Eight M12 socket screws, class 12.9, hold a robot's aluminium upper arm to its shoulder reducer. They stand on a 108 mm circle, evenly spaced, and their heads are 18 mm across. The holes in the arm are 13.5 mm.

The joint must carry 2690 N m by friction. At a coefficient of 0.15 that takes 42 kN from each screw. Directly under the heads this would press about 380 MPa into the cast aluminium, which should see no more than 200.

Design what goes between heads and arm. It lies on a milled floor 129 mm across, inside a covered hub. The screws can spare up to 4 mm of length. Fitters will have it out whenever the reducer is changed, working at arm's length into the hub. We build 300 robots a year.

One ring under all eight heads is easier to place deep in a hub than eight loose washers, and none can be forgotten. It is laser cut from C45 sheet, 6 mm thick. That is 2 mm more than the screws can spare, so they must be longer.

The outside is 128 mm, to drop into the 129 mm floor. The bore is 84 mm, so the band is 22 mm wide and reaches past the 18 mm heads on both sides.

A 3 mm ring would suit the screws as they are. Spread over a 22 mm circle, less the arm's 13.5 mm hole and the sliver past the ring's edge, 42 kN would act on about 230 mm². That is about 183 MPa on the aluminium, under the limit of 200. Between the screws the band adds some area beyond that circle.

But 42 kN is the least that the joint needs, and a 3 mm ring reaches 200 MPa at 46 kN. A torque wrench scatters by more than that gap, and the usual torque for class 12.9 pulls about 70 kN, which would press about 300 MPa. At 4 mm, all that 40 mm screws can spare, the same spread gives about 270 mm², good for 54 kN. That leaves only an eighth either side of 48 kN, and a torque wrench scatters by about a fifth.

So the ring is 6 mm thick, and the screws' designer is asked to lengthen them from 40 mm to 45. They then reach 18 mm into the reducer's threads, which are 20 mm deep. The same spread, less what falls past both edges of the band, gives about 340 mm², good for 68 kN. The screws are set by torque wrench to 56 kN, four fifths of the usual torque, and a fifth of scatter takes that from 45 to 67 kN. They must never get the full torque of their class.

The holes are 13.5 mm, like the arm's. Holes of 12.8 mm would leave the heads more steel to sit on, but that is too close: the fillet under an M12 head is at least about 13.2 mm across, so it would ride on the hole's edge and the head would not seat flat. At 13.5 mm there is still about 111 mm² of steel under each head. At 67 kN it is pressed with about 600 MPa, and C45 bears about 700.

The part in build123d (millimetres):

```python
"""J2 clamp ring."""

import math
from collections import namedtuple
from build123d import *

WAYS = {"+X": (1, 0, 0), "-X": (-1, 0, 0), "+Y": (0, 1, 0), "-Y": (0, -1, 0), "+Z": (0, 0, 1), "-Z": (0, 0, -1)}


def on(way, at=(0, 0, 0)):
    return Plane(at, (0, 1, 0) if way[1] == "X" else (1, 0, 0), WAYS[way])


def polar(r, angle, centre=(0, 0)):
    return centre[0] + r * math.cos(math.radians(angle)), centre[1] + r * math.sin(math.radians(angle))


def space(axis, height, spots):
    """Points at that height along the axis; spots are (y, z), (x, z) or (x, y)."""
    return [{"X": (height, u, v), "Y": (u, height, v), "Z": (u, v, height)}[axis] for u, v in spots]


def circle(pcd, count, start=0, centre=(0, 0)):
    return [polar(pcd / 2, start + 360 * k / count, centre) for k in range(count)]


def box(u0, u1, v0, v1, r=0):
    return [(u0, v0, r), (u1, v0, r), (u1, v1, r), (u0, v1, r)]


Cycloid = namedtuple("Cycloid", "od body nose start seat length pcd count screw carrier out_pcd out_count out_screw bore dowel")
RV2 = Cycloid(244, 208, 6, 25, 47, 67, 226, 12, 10, 182, 108, 8, 12, 27, 10)
RV3 = Cycloid(159, 133, 6, 19, 35, 59, 147, 12, 6, 118, 78, 8, 10, 23, 8)
CLEAR = {10: 11, 12: 13.5}  # as in the arm; closer holes would foul the fillet under the head


def carrier_spots(c, centre=(0, 0)):
    """A carrier's screws stand half a pitch off its dowel, which lies on +x."""
    return circle(c.out_pcd, c.out_count, 180 / c.out_count, centre)


# Steel rings spread the carrier screws' load on the aluminium arm: outside diameter and thickness
CLAMP_RINGS = {"J2": (RV2, 128, 6), "J3": (RV3, 96, 3)}


def outline(points, plane=Plane.XY):
    """A polygon; a third number rounds that corner."""
    area = sum(a[0] * b[1] - a[1] * b[0] for a, b in zip(points, [*points[1:], points[0]]))
    with BuildSketch(plane) as sketch:
        Polygon(*[p[:2] for p in (points if area > 0 else points[::-1])], align=None)
        for u, v, *r in points:
            if r and r[0]:
                fillet(sketch.vertices().sort_by_distance((u, v, 0))[0], r[0])
    return sketch.sketch


def turned(profile, axis="Z", centre=(0, 0), mode=Mode.ADD):
    """A profile of (radius, height) turned about a line along the axis."""
    plane = on("+" + axis, space(axis, 0, [centre])[0])
    revolve(outline(profile, Plane(plane.origin, plane.x_dir, -plane.y_dir)), Axis(plane.origin, plane.z_dir), mode=mode)


def pierce(spots, d, start, end):
    with BuildSketch(Plane.XY.offset(start)) as holes:
        with Locations(*spots):
            Circle(d / 2)
    extrude(holes.sketch, end - start, mode=Mode.SUBTRACT)


def ring(bore, outside, thickness):
    turned(box(bore / 2, outside / 2, 0, thickness))


def clamp_ring(c, outside, thickness):
    with BuildPart() as plate:
        ring(2 * c.out_pcd - outside - 4, outside, thickness)
        pierce(carrier_spots(c), CLEAR[c.out_screw], 0, thickness)
    return plate.part


result = clamp_ring(*CLAMP_RINGS['J2'])
```
